In a drone's direct-drive motor, this piece holds the wound stator and the rotor's bearings on the motor mount. Heights are from the mount's face, upward.

- Mount: 42 mm pilot bore, four M5 screws from below on a 62 mm circle, entering 12.5 mm.
- Stator: 86 mm bore, 18 mm high, bonded on with its underside at 10 mm. The windings leave 94 mm free inside them below it.
- Two bearings, 35 mm outside and 10 mm wide, with undersides at -4 and 16 mm. A loose spacer ring, 10 mm long, fills the bore between their outer rings.
- The turning bell begins at 35 mm, apart from a narrow nose that stands on the upper bearing's inner ring.
- The air gap to the magnets is only 0.6 mm.
- Loads: 221 N of lift, which reaches the bearings' outer rings upward, and 15 N m of torque.
- Cooling air must pass through. Rain and dust come with it.
- Quantity: 4,000 a year.

A hub, a thin rim and open spokes at 4,000 a year suit a die casting in A380. Eight ribs join hub and rim and leave room for the air, which enters under the rim, 7 mm above the mount. Four ribs are deep. The other four carry the screw feet, where 15 N m makes only 15 / (4 × 0.031) = 121 N a screw.

The 0.6 mm air gap rules the machining. The bearing bore and the stator's seat are turned in one chucking, so that they share an axis. The bore is 34.98 mm, a light press on the bearings. The rim is 85.96 mm, which leaves room for adhesive, and an 89 mm shoulder sets the stator's height and clears the windings.

Lift pushes the bearings upward, so a circlip groove, 37 by 1.6 mm, closes the bore above them. The hub keeps about 3 mm of wall there. A lip of 31 mm bore stops them below.

CAD program (CadQuery, mm):

```python
"""Stator carrier. The mount's face is at z = 30."""

from math import cos, radians, sin, tan
import cadquery as cq

PAD_Z = 30
CAST_STOCK = 0.5
MOTOR_PCD, PILOT_D, PILOT_Z = 62, 42, 24
HUB_D, HUB_TOP, LIP_D = 44, 60, 31
BEARING_D = 35
BEARING_W = 10
BEARING_Z = (26, 46)
BEARING_SEAT = 34.98
CIRCLIP_Z, CIRCLIP_D, CIRCLIP_GROOVE = BEARING_Z[1] + BEARING_W, 37, 1.6
RIM_D, RIM_Z, SHOULDER_D, FOOT_TOP = 86, 37, 89, 45
STATOR_Z = 40


def polar(r, angle):
    return r * cos(radians(angle)), r * sin(radians(angle))


def peg(d, z0, z1, draft=0, at=(0, 0)):
    """A round of diameter d at z0 that narrows by its draft toward z1."""
    foot, axis, h = cq.Vector(*at, z0), cq.Vector(0, 0, z1 - z0), abs(z1 - z0)
    if draft:
        return cq.Workplane(obj=cq.Solid.makeCone(d / 2, d / 2 - h * tan(radians(draft)), h, foot, axis))
    return cq.Workplane(obj=cq.Solid.makeCylinder(d / 2, h, foot, axis))


def turned(profile):
    """A body of revolution about z from (radius, z) corners."""
    return cq.Workplane("XZ").polyline(profile).close().revolve(360, (0, 0, 0), (0, 1, 0))


MOTOR_SCREWS = [polar(MOTOR_PCD / 2, a) for a in range(45, 360, 90)]


def carrier_core():
    return peg(BEARING_D - 2 * CAST_STOCK, HUB_TOP + CAST_STOCK, BEARING_Z[0] + CAST_STOCK, 1.5)


def carrier_casting():
    rim, top = RIM_D / 2, HUB_TOP + CAST_STOCK
    carrier = (
        turned([(rim - 3.5, RIM_Z), (SHOULDER_D / 2 + 0.7, RIM_Z), (SHOULDER_D / 2 + 0.5, STATOR_Z + CAST_STOCK),
                (rim + 0.9, STATOR_Z + CAST_STOCK), (rim + 0.5, top), (rim - 2.6, top)])
        .union(peg(HUB_D, RIM_Z, top, 1.5))
        .union(peg(HUB_D, RIM_Z, PILOT_Z - CAST_STOCK, 1.5))
    )
    for angle in range(0, 360, 45):
        high = FOOT_TOP - 1 if angle % 90 else CIRCLIP_Z
        rib = (
            cq.Workplane("YZ", origin=(HUB_D / 2 - 3, 0, 0))
            .polyline([(-1.9, RIM_Z), (1.9, RIM_Z), (1.1, high), (-1.1, high)])
            .close()
            .extrude(rim - HUB_D / 2 + 1)
        )
        carrier = carrier.union(rib.rotate((0, 0, 0), (0, 0, 1), angle))
    for at in MOTOR_SCREWS:
        carrier = (
            carrier.union(peg(11, RIM_Z, PAD_Z - CAST_STOCK, 2, at))
            .union(peg(11, RIM_Z, FOOT_TOP, 1.5, at))
            .cut(peg(3, RIM_Z, PAD_Z - CAST_STOCK, -2.5, at))
            .cut(peg(3, RIM_Z, FOOT_TOP, -2.5, at))
        )
    return carrier.cut(carrier_core()).cut(
        peg(LIP_D - 2 * CAST_STOCK, PILOT_Z - CAST_STOCK, BEARING_Z[0] + CAST_STOCK, 5)
    )


def make_stator_carrier():
    pilot, seat, rim = PILOT_D / 2 - 0.03, BEARING_SEAT / 2, RIM_D / 2 - 0.02
    machined = turned([
        (LIP_D / 2, PILOT_Z), (pilot - 0.5, PILOT_Z), (pilot, PILOT_Z + 0.5), (pilot, PAD_Z),
        (SHOULDER_D / 2, PAD_Z), (SHOULDER_D / 2, STATOR_Z), (rim, STATOR_Z), (rim, HUB_TOP - 0.5), (rim - 0.5, HUB_TOP),
        (seat + 0.5, HUB_TOP), (seat, HUB_TOP - 0.5), (seat, BEARING_Z[0]), (LIP_D / 2, BEARING_Z[0]),
    ])
    return (
        carrier_casting()
        .intersect(machined)
        .cut(peg(CIRCLIP_D, CIRCLIP_Z, CIRCLIP_Z + CIRCLIP_GROOVE))
        .copyWorkplane(cq.Workplane("XY", origin=(0, 0, FOOT_TOP)))
        .pushPoints(MOTOR_SCREWS)
        .hole(5)
    )


result = make_stator_carrier()
```
